Hold a bought multi-coupling to the rear face of a round aluminium housing, so that it neither turns nor works loose when a robot's hose pack tugs its outer end with 100 N in any direction. The coupling's body is 27.95 mm across and stands 31 mm out of that face; right at the face it has a square rim, 31 mm wide and 3 mm thick with 11 mm corner radii. The housing's end is 50 mm across and solid from 33 mm outward; its last 4 mm narrow to a 28 mm bore, which takes the coupling's neck and leaves a lip behind the rim. 400 heads a year are built.

A square rim invites a square pocket: 31.2 mm wide and 2.7 mm deep, it traps the rim and keys the coupling against turning. A pocket just as deep as the rim is thick doesn't surely clamp it: with 0.1 mm of tolerance on each, the rim can have 0.2 mm of end play and the coupling is loose from the start. At 2.7 mm the rim stands 0.3 mm proud, and still 0.1 mm at worst, so that the screws always press it against the housing. The flange itself stays clear of the housing by that gap. The rest is a block milled from aluminium flat bar, 42 x 38 x 18 mm, with a 28.2 mm bore.

The 18 mm thickness supports the coupling along its body and leaves only 12.7 mm standing free. A sideways tug of 100 N at 31 mm makes 3.1 N m. Spread over screws 30 mm apart, that is about 50 N each.

Four 4.5 mm holes lie on the corners of a 30 mm square, 21.2 mm from the centre. That is near the middle of the housing's solid ring. The rim's large corner radius makes this possible: 1.5 mm of wall remains between pocket and hole.

The model, in FreeCAD:

```python
"""Coupling flange."""

import FreeCAD as App
import Part
from FreeCAD import Vector

REAR = Vector(0, 1, 0)
SIDES = (-1, 1)
CLEARANCE = {2: 2.2, 3: 3.4, 4: 4.5, 5: 5.5, 6: 6.6, 8: 9}

COUPLING_D = 28
COUPLING_RIM = 3
COUPLING_PINCH = 0.3  # the rim stands so far out of its pocket, so that the screws always clamp it
COUPLING_RIM_W = 31
COUPLING_RIM_CORNER = 11
FLANGE_W, FLANGE_H, FLANGE_T, FLANGE_CORNER = 42, 38, 18, 2
FLANGE_SCREWS = [(s * 15, t * 15) for s in SIDES for t in SIDES]
FLANGE_HOLES = [Part.makeCylinder(CLEARANCE[4] / 2, FLANGE_T, Vector(x, 0, z), REAR) for x, z in FLANGE_SCREWS]


def rounded_block(width, height, thickness, corner):
    """A block from y = 0 to the rear, centred on the coupling's axis, its edges along y rounded."""
    block = Part.makeBox(width, thickness, height, Vector(-width / 2, 0, -height / 2))
    edges = [e for e in block.Edges if e.BoundBox.YLength > thickness / 2]
    return block.makeFillet(corner, edges)


piece = rounded_block(FLANGE_W, FLANGE_H, FLANGE_T, FLANGE_CORNER)
bore = Part.makeCylinder(COUPLING_D / 2 + 0.1, FLANGE_T, Vector(0, 0, 0), REAR)
pocket = rounded_block(COUPLING_RIM_W + 0.2, COUPLING_RIM_W + 0.2, COUPLING_RIM - COUPLING_PINCH, COUPLING_RIM_CORNER)
piece = piece.cut(bore).cut(pocket)
for hole in FLANGE_HOLES:
    piece = piece.cut(hole)

result = piece.removeSplitter()
Part.show(result)
```
